One half of a toy's gear case; the other half meets it in the plane that holds all upright shafts. Datum: that plane and the crankshaft's axis, which crosses it squarely.

- Motor: 25 long, 20.1 wide, 15.1 high, axis 4.3 above, front face 19.1 ahead, pointing back.
- Upright 2 mm shafts with 2.8 mm collars, 8 and 25 ahead; a fixed 2 mm pin, 16 ahead. Gears up to 18.2 across.
- A 6 mm swivel neck below the second shaft; its tip, 13.5 below, bears about 2 N.
- Crank journal: 6 mm, through the side wall.
- A 2 mm slider plate runs outside, inner face 12.3 out, with a 4.2 mm slot 26 ahead; 50 N at worst.
- Body peg: 4.5 mm, 20.6 ahead, 19 out, shoulder 16 below.
- Units are laid in by hand, one at a time. 100,000 a year.

With every upright shaft in the joint plane, each of their bearings can be half a groove in each half. The mould then opens straight, and a worker lays in complete units from above. The case is ABS with 1.3 mm walls.

Two cross walls, each just over 2 mm thick, carry most shaft ends. The lower one also takes the swivel's tip from below, so the nose's weight goes into the case and not into a gear. Running bores are 2.1 mm, collar seats 2.9 and the neck's bearing 6.2, with lead-ins at the joint. The motor lies between the upper wall and the roof, with a stop behind it for the thrust.

Three screw bosses end in spigots 1.2 mm high that line up the two halves. Outside, a 4 mm post guides the slider. It stands 2.25 mm past its shoulder, so a washer-head screw can be tight while the 2 mm plate slides. An ear drops over the body's peg.

The part in CadQuery (millimetres):

```python
"""Gearbox right. The joint plane is y = 0, and this half lies toward +y; ahead is -x, up is +z. The crankshaft's axis is at x = -2, z = 44."""

import math
import cadquery as cq

RIB = 1.3
DRAFT = 0.6  # degrees
PILOT_D = 1.8
CLEAR_D = 2.4
SCREW_SHORT = 4.5
BOSS_D = 4.4
LEAD = 0.3  # lead-in chamfers
CHEST_X = -27
CRANK_X = -2
CRANK_Z = 44
MODULE = 0.5
Z_PINION = 9
Z_WORM_WHEEL = 21
Z_IDLER = 23
SHAFT_D = 2
RUN_BORE = 2.1
STEP_BORE = 2.9
STEP_L = 2.4
SPUR_Z = 35.8
SPUR_W = 2.6
WORM_R = 2.75
WORM_Z = SPUR_Z + SPUR_W + STEP_L
WORM_X = CRANK_X - WORM_R - MODULE * Z_WORM_WHEEL / 2
IDLER_X = WORM_X - MODULE * (Z_PINION + Z_IDLER) / 2
MOTOR_X, MOTOR_Z, MOTOR_STOP_T, MOTOR_STOP_Y = -21.1, 48.3, 1.6, 5
CROWN_Z = MOTOR_Z + MODULE * Z_PINION / 2
CROWN_BACK = 1.9
WORM_SHAFT_L = 19.8
IDLER_PIN_L = 10
IDLER_PIN_Z = 30.5
CASE_Y, CASE_TOP, CASE_FLOOR, SNOUT_Z, SNOUT_HALF, SNOUT_FLOOR, CASE_FRONT, CASE_REAR = 12, 57.3, 34.3, 20.4, 10, 2, -44.4, 8
CASE_CHIN, CASE_STEP_X, SHELF_Z, DECK_Z = 31.6, -11.4, (38.55, 40.65), (30.55, 32.7)  # shelf and deck bear the upright shafts
CASE_SCREWS = [(4.5, 53.3), (-15.3, 28.4), (-40.4, 35.2)]
SPIGOT_H, END_FLOAT = 1.2, 0.1
EAR_X, EAR_Y, EAR_Z, EAR_T, EAR_PILOT = -22.6, 19, 28, 2, 4.5
JOURNAL_D = 6
SLIDER_Y = 12.3
SLIDER_T = 2
GUIDE_X = -28
GUIDE_D = 4
SWIVEL_D = 6
SWIVEL_COLLAR_Z = SNOUT_Z + SNOUT_FLOOR + 0.3
MOTOR_D = 20.1
MOTOR_FLATS = 15.1
MOTOR_L = 25
MOTOR_BOSS = 6.1


def tan(angle):
    return math.tan(math.radians(angle))


def turned(profile, x, z):
    """A solid of revolution through (radius, y) points, its axis along y at x, z."""
    return cq.Workplane("XY", origin=(x, 0, z)).polyline(profile).close().revolve(360, (0, 0, 0), (0, 1, 0))


def peg(d, tip, root, x, z):
    """A boss, d across at its tip and wider toward its root."""
    return turned([(0, tip), (d / 2, tip), (d / 2 + abs(root - tip) * tan(DRAFT), root), (0, root)], x, z)


def rib(x0, x1, z0, z1, tip, root):
    """A rib or a pocket, of the given outline at its tip and wider toward its root."""
    length, height, grow = abs(x1 - x0), abs(z1 - z0), 2 * abs(root - tip) * tan(DRAFT)
    return (
        cq.Workplane("XZ", origin=((x0 + x1) / 2, tip, (z0 + z1) / 2))
        .rect(length, height)
        .workplane(offset=tip - root)
        .rect(length + grow, height + grow)
        .loft(ruled=True)
    )


def pilot(mouth, way, x, z, deep):
    """The hole for a tapping screw, with its lead-in."""
    return turned([(0, mouth - way * 0.1), (CLEAR_D / 2, mouth - way * 0.1), (PILOT_D / 2, mouth + way * 0.4), (PILOT_D / 2 - deep * tan(DRAFT), mouth + way * deep), (0, mouth + way * deep)], x, z)


def inset(outline, distance):
    """The counterclockwise outline moved inward, with its corners kept sharp."""
    points = [cq.Vector(x, z, 0) for x, z in outline]
    moved = []
    for before, corner, after in zip(points[-1:] + points[:-1], points, points[1:] + points[:1]):
        n0, n1 = [cq.Vector(-d.y, d.x, 0).normalized() for d in (corner - before, after - corner)]
        p = corner + (n0 + n1) * (distance / (1 + n0.dot(n1)))
        moved.append((p.x, p.y))
    return moved


def drafted(outline, depth):
    """The (x, z) outline at the joint, narrowing toward +y."""
    return (
        cq.Workplane("XZ")
        .polyline(outline)
        .close()
        .workplane(offset=-depth)
        .polyline(inset(outline, depth * tan(DRAFT)))
        .close()
        .loft(ruled=True)
    )


def shaft_seat(d, start, end, x):
    """Half lies in each side of the case, with a lead-in at the joint."""
    r = d / 2
    seat = cq.Workplane("XY", origin=(x, 0, start))
    lead = seat.polyline([(-r - LEAD, 0), (-r + LEAD, -2 * LEAD), (r - LEAD, -2 * LEAD), (r + LEAD, 0), (r - LEAD, 2 * LEAD), (-r + LEAD, 2 * LEAD)]).close().extrude(end - start)
    return cq.Workplane("XY", origin=(x, 0, start)).circle(r).extrude(end - start).union(lead)


out, room = CASE_Y, CASE_Y - RIB
can_top, can_end = MOTOR_Z + MOTOR_FLATS / 2 + 0.15, CASE_FRONT + RIB
guide_end = SLIDER_Y + SLIDER_T + 0.2
guide_floor = guide_end - SCREW_SHORT
front, rear, motor_end = CHEST_X - SNOUT_HALF, CHEST_X + SNOUT_HALF, MOTOR_X - MOTOR_L - END_FLOAT
case_outline = [(CASE_FRONT, CASE_CHIN), (front, CASE_CHIN), (front, SNOUT_Z), (rear, SNOUT_Z), (CASE_STEP_X, SNOUT_Z + 7), (CASE_STEP_X, CASE_FLOOR), (CASE_REAR, CASE_FLOOR), (CASE_REAR, CASE_TOP), (CASE_FRONT + 1, CASE_TOP), (CASE_FRONT, CASE_TOP - 1)]
hollow = [(can_end, CASE_CHIN + RIB), (front + RIB, CASE_CHIN + RIB), (front + RIB, SNOUT_Z + SNOUT_FLOOR), (rear - 0.1, SNOUT_Z + SNOUT_FLOOR), (CASE_STEP_X - RIB, SNOUT_Z + 7.5), (CASE_STEP_X - RIB, CASE_FLOOR + RIB), (CASE_REAR - RIB, CASE_FLOOR + RIB), (CASE_REAR - RIB, can_top), (can_end, can_top)]

space = drafted(hollow, room)
for x0, x1, z0, z1, tip in [
    (CASE_FRONT, WORM_X + 2.6, *SHELF_Z, 0),
    (front, CASE_STEP_X, *DECK_Z, 0),
    (MOTOR_X + 0.1, IDLER_X + 2.2, SHELF_Z[1] - 1, IDLER_PIN_Z + IDLER_PIN_L + 1.1, 0),  # close the idler pin's seats
    (IDLER_X - 2.2, CASE_STEP_X, IDLER_PIN_Z - 1.1, DECK_Z[0] + 1, 0),
    (MOTOR_X + 0.15, MOTOR_X + 1.4, SHELF_Z[1] - 1, CASE_TOP, 0),
    (WORM_X - 2.4, WORM_X + 2.4, CROWN_Z + CROWN_BACK + 0.75, CASE_TOP, 0),
    (MOTOR_X - 18, MOTOR_X - 16, MOTOR_Z - 4, MOTOR_Z + 4, MOTOR_D / 2 + 0.05),
]:
    space = space.cut(rib(x0, x1, z0, z1, tip, out))
space = space.cut(peg(BOSS_D, guide_floor, out, GUIDE_X, CRANK_Z))  # behind the slider's post
for x, z in CASE_SCREWS:
    space = space.cut(peg(BOSS_D, 0, out, x, z))

case = drafted(case_outline, out).cut(space)

# passes the full outline of a size 130 motor
window = (
    cq.Workplane("YZ", origin=(CASE_FRONT - 1, 0, MOTOR_Z))
    .circle((MOTOR_D + 0.3) / 2)
    .extrude(can_end + 0.5 - (CASE_FRONT - 1))
    .intersect(rib(CASE_FRONT - 2, can_end + 1, SHELF_Z[1] + 0.1, can_top - 0.15, out, -1))
)
case = case.cut(window)

# behind the motor's end cap, below its terminals
case = case.union(rib(motor_end - MOTOR_STOP_T, CASE_FRONT + 0.5, SHELF_Z[0] + 0.2, SHELF_Z[1] - 0.05, MOTOR_STOP_Y, 0))
case = case.union(rib(motor_end - MOTOR_STOP_T, motor_end - 0.05, SHELF_Z[0] + 0.2, MOTOR_Z - MOTOR_BOSS / 2 - 0.2, MOTOR_STOP_Y, 0))

# ear
case = case.union(rib(EAR_X - 4.2, EAR_X + 4.2, EAR_Z + 0.03, EAR_Z + EAR_T - 0.03, EAR_Y + 2, out - 0.5))
ear_r = EAR_PILOT / 2 + 0.1
ear_mouth = ear_r + 4 * tan(2)
ear_slot = (
    cq.Workplane("XY", origin=(EAR_X, EAR_Y, EAR_Z - 1))
    .moveTo(-ear_r, 0)
    .threePointArc((0, -ear_r), (ear_r, 0))
    .lineTo(ear_mouth, 4)
    .lineTo(-ear_mouth, 4)
    .close()
    .extrude(4)
)
case = case.cut(ear_slot)

for x, seats in (
    (WORM_X, [(STEP_BORE, SPUR_Z + 1, WORM_Z + 1), (RUN_BORE, CROWN_Z, SPUR_Z + WORM_SHAFT_L + END_FLOAT)]),
    (IDLER_X, [(SHAFT_D + 0.02, IDLER_PIN_Z - 0.1, IDLER_PIN_Z + IDLER_PIN_L + 0.1)]),
    (CHEST_X, [(SWIVEL_D + 0.2, SNOUT_Z - 1, SWIVEL_COLLAR_Z), (STEP_BORE, DECK_Z[0] - 1, DECK_Z[1] + 1), (RUN_BORE, SHELF_Z[0] - 1, SHELF_Z[1] + 1)]),
):
    for seat in seats:
        case = case.cut(shaft_seat(*seat, x))
case = case.cut(cq.Workplane("YZ", origin=(MOTOR_X - 2, 0, MOTOR_Z)).circle((MOTOR_BOSS + 0.1) / 2).extrude(4))

# the crankshaft's bore, with a lead-in at its start
journal_r, journal_start = (JOURNAL_D + 0.2) / 2, room - 0.05
case = case.cut(turned([(0, journal_start), (journal_r + LEAD, journal_start), (journal_r, journal_start + LEAD), (journal_r, out + 1), (0, out + 1)], CRANK_X, CRANK_Z))

for x, z in CASE_SCREWS:  # the screws' bosses locate the halves
    case = case.union(turned([(0, 0.2), (BOSS_D / 2 - 0.03, 0.2), (BOSS_D / 2 - 0.03, 0.3 - SPIGOT_H), (BOSS_D / 2 - 0.33, -SPIGOT_H), (0, -SPIGOT_H)], x, z))
    case = case.cut(pilot(-SPIGOT_H, 1, x, z, room + SPIGOT_H))

# post for the head slider
case = case.union(turned([(0, out - 0.2), (GUIDE_D / 2 + 1.2, out - 0.2), (GUIDE_D / 2 + 1.2, SLIDER_Y - 0.05), (GUIDE_D / 2, SLIDER_Y - 0.05), (GUIDE_D / 2, guide_end), (0, guide_end)], GUIDE_X, CRANK_Z))
case = case.cut(pilot(guide_end, -1, GUIDE_X, CRANK_Z, SCREW_SHORT + 0.1))

result = case
```
